In the wrist of a puppet-playing robot hand, this part joins the servo that bows the hand to the one that tilts it sideways. The wrist has no brake.

Requirements, in mm from the bow servo's shaft axis and the underside of its ears (x toward the shaft's end of the case):
- Bow servo: case 40.4 x 20, x -30.3 to 10.1; four ear holes on 49.5 x 10, centred at x -10.1.
- Tilt horn: 20 mm disc, four M3 holes on a 14 mm circle and a centre screw. Its axis is square to the bow shaft at x -6, 15 below the ears; its face lies 15 from the bow shaft's plane. Screw heads are 2.4 high.
- Tilt servo: case 20 wide, starting 7 beyond the horn's face, its long end toward -x. It works over ±30° and must be caught soon after, without power.
- Loads: 2.1 N m from any stalled wrist motor, which becomes 2.3 about x at the ears if the thumb is blocked; 0.44 N m of weight in tilt.
- Two a year.

Two servos at right angles need two faces at right angles, so I fold one piece of 2 mm aluminium 5052, cut by laser. Two tabs lie under the bow servo's ears; the back takes the tilt horn and leaves 3 mm for its screw heads.

Without a brake a limp hand sinks sideways. Two more tabs, 18 mm wide, fold the other way, 17 mm either side of the tilt axis. They reach 4 mm over the tilt servo's flanks and catch it at 33°, 3° past its travel. Stall and weight together press with 2.54 N m / 15.8 mm = 161 N. At the tab's very end that acts 12 mm from the middle of the back's sheet, where the fold starts: 161 x 12 / 12 mm³ = 161 MPa. Yield of 5052-H32 is 193. Tabs 12 mm wide would reach 241 MPa and could bend open.

The ear tabs are 13 mm wide, but only 9.6 at their screw holes. If the turn motor stalls against a blocked thumb, 2.3 N m bends both together: 2,300 / 12.8 mm³ = 180 MPa at the row of holes next to the fold, which is 7% under yield. Tabs 8.5 mm wide would have only 5.1 mm left at each hole and would bend: 2,300 / 6.8 mm³ = 338 MPa, 1.75 times yield.

The part in build123d (millimetres):

```python
"""Bend cradle."""

import math
from build123d import *

FIT = 0.2  # tolerance for picking edges by their place
M3_CLEAR = 3.4
M3_HEAD_CLEAR = 6.5
SERVO_L, SERVO_W, SERVO_AXIS, SERVO_UP, SERVO_DOWN = 40.4, 20, 10.1, 10, 26.7
SERVO_HOLES = (49.5, 10)
SERVO_MID = SERVO_AXIS - SERVO_L / 2
DISC_FACE = 17
DISC_CIRCLE = 14
SHEET, BEND_R = 2, 2
HEAD_ROOM = 3  # for screw heads between servo and cradle
CRADLE_L, CRADLE_NECK, CRADLE_STEP, CRADLE_EDGE = 67, 43, -23, 11
CRADLE_WING = 11  # for a variant that stands on a flange; not used while standing is False
CRADLE_BACK = SERVO_W / 2 + HEAD_ROOM
CRADLE_FLOOR = SERVO_DOWN + HEAD_ROOM
CRADLE_HORN = (-6, -15)  # where the tilt axis meets the cradle's back: x, z
CRADLE_WINDOW, CRADLE_RELIEF = 41, 2.5  # between the tabs; the notches beside their bends
CORNER_R = 2  # free corners of the sheet pieces
CRADLE_FEET = [(x, y) for x in (-26, 5) for y in (-4, 6)]
TILT_CATCH = 17
CATCH_W, CATCH_LAP, CATCH_CORNER = 18, 4, 1  # a tab's width, and how far it reaches over its servo's flank
CATCH_PAST = 3  # degrees beyond each end of the range
TILT_RANGE = 30
CUT = Mode.SUBTRACT


def block(xs, ys, zs, mode=Mode.ADD):
    """A box between two values on each axis."""
    with Locations(tuple(sum(pair) / 2 for pair in (xs, ys, zs))):
        Box(*(abs(pair[1] - pair[0]) for pair in (xs, ys, zs)), mode=mode)


def both(half):
    return -half, half


def horn_holes(mode=Mode.ADD):
    """Holes in a bracket for a disc horn and its centre screw."""
    Circle(M3_HEAD_CLEAR / 2, mode=mode)
    with PolarLocations(DISC_CIRCLE / 2, 4):
        Circle(M3_CLEAR / 2, mode=mode)


def bent(plane, outer, inner, width):
    """A bent strip: the outline outer less the outline inner, with their folds rounded. A fold is a corner with a third item."""
    with BuildSketch(plane) as strip:
        for corners, radius, mode in ((outer, BEND_R + SHEET, Mode.ADD), (inner, BEND_R, CUT)):
            Polygon(*[c[:2] for c in corners], align=None, mode=mode)
            folds = [Vector(c[:2]) for c in corners if len(c) > 2]
            fillet([v for v in strip.vertices() if any((Vector(v) - f).length < 0.01 for f in folds)], radius)
    extrude(strip.sketch, amount=width / 2, both=True)


def channel(plane, left, right, bottom, top, width):
    """A U of sheet, by its outside; a U whose top lies under its bottom opens downward."""
    way = math.copysign(SHEET, top - bottom)
    bent(plane, [(left, top), (left, bottom, "fold"), (right, bottom, "fold"), (right, top)],
         [(left + SHEET, top), (left + SHEET, bottom + way, "fold"), (right - SHEET, bottom + way, "fold"), (right - SHEET, top)], width)


def catch_edge(across, joint_range):
    """How far toward a wrist servo's long end a tab at this distance from its shaft must reach, to meet its flank just past the range."""
    angle = math.radians(joint_range + CATCH_PAST)
    return (across * math.cos(angle) - SERVO_W / 2) / math.sin(angle)


CATCH_REACH = SHEET + DISC_FACE - SERVO_UP + CATCH_LAP  # a tab's length, from the far side of its bracket
TILT_CATCH_MID = CRADLE_HORN[0] - catch_edge(TILT_CATCH, TILT_RANGE) + CATCH_W / 2
CRADLE_FOLD = BEND_R - CRADLE_FLOOR  # where the cradle's back ends
standing = False

back, floor, far = -CRADLE_BACK - SHEET, -CRADLE_FLOOR - SHEET, 2 * CRADLE_L
length = CRADLE_L + 2 * CRADLE_WING if standing else CRADLE_L
with BuildPart() as cradle:
    bent(Plane.YZ.offset(SERVO_MID), [(CRADLE_EDGE, floor), (CRADLE_EDGE, 0), (back, 0, "fold"), (back, floor, "fold")],
         [(CRADLE_EDGE, -CRADLE_FLOOR), (CRADLE_EDGE, -SHEET), (-CRADLE_BACK, -SHEET, "fold"), (-CRADLE_BACK, -CRADLE_FLOOR, "fold")], length)
    block([SERVO_MID + x for x in both(CRADLE_WINDOW / 2)], both(far), (-BEND_R - SHEET, 0), CUT)
    with BuildSketch(Plane.XZ.offset(CRADLE_BACK)):
        with Locations((SERVO_MID, -BEND_R - SHEET)), GridLocations(CRADLE_WINDOW - CRADLE_RELIEF, 0, 2, 1):
            SlotOverall(2 * CRADLE_RELIEF, CRADLE_RELIEF, rotation=90)
    extrude(amount=SHEET, mode=CUT)
    for way in (-1, 1):
        block((SERVO_MID + way * CRADLE_NECK / 2, way * far), both(far), (floor, CRADLE_STEP), CUT)
    if standing:
        corners = cradle.edges().filter_by(Axis.Z).group_by(Axis.Y)[-1] + cradle.edges().filter_by_position(Axis.Z, CRADLE_STEP - FIT, CRADLE_STEP + FIT)
        chamfer([edge for edge in corners if abs(edge.center().X - SERVO_MID) > length / 2 - FIT], CRADLE_WING)
    steps = cradle.edges().filter_by(Axis.Y).filter_by_position(Axis.Z, CRADLE_STEP - FIT, CRADLE_STEP + FIT)
    fillet(steps + cradle.edges().filter_by(Axis.Z).group_by(Axis.Y)[-1], CORNER_R)
    if standing:
        with BuildSketch(Plane.XY.offset(floor)):
            with Locations(*CRADLE_FEET):
                Circle(M3_CLEAR / 2)
        extrude(amount=SHEET, mode=CUT)
    else:
        block(both(far), both(far), (floor, CRADLE_FOLD), CUT)
        fillet(cradle.edges().filter_by(Axis.Y).group_by(Axis.Z)[0], CORNER_R)
        channel(Plane.ZY.offset(-TILT_CATCH_MID), *[CRADLE_HORN[1] + z for z in both(TILT_CATCH + SHEET)], -CRADLE_BACK, -CRADLE_BACK - CATCH_REACH, CATCH_W)
        arms = cradle.edges().filter_by_position(Axis.X, *[TILT_CATCH_MID + x for x in both(CATCH_W / 2 + FIT)])
        fillet(arms.filter_by(Axis.Y).filter_by_position(Axis.Z, CRADLE_FOLD - FIT, FIT - BEND_R - SHEET), CATCH_CORNER)
        fillet(cradle.edges().filter_by(Axis.Z).group_by(Axis.Y)[0], CATCH_CORNER)
    with BuildSketch(Plane.XZ.offset(CRADLE_BACK)):
        with Locations(CRADLE_HORN):
            horn_holes()
    extrude(amount=SHEET, mode=CUT)
    with BuildSketch():  # the hole pattern of a standard servo
        with Locations((SERVO_MID, 0)), GridLocations(*SERVO_HOLES, 2, 2):
            Circle(M3_CLEAR / 2)
    extrude(amount=-SHEET, mode=CUT)

result = cradle.part
```
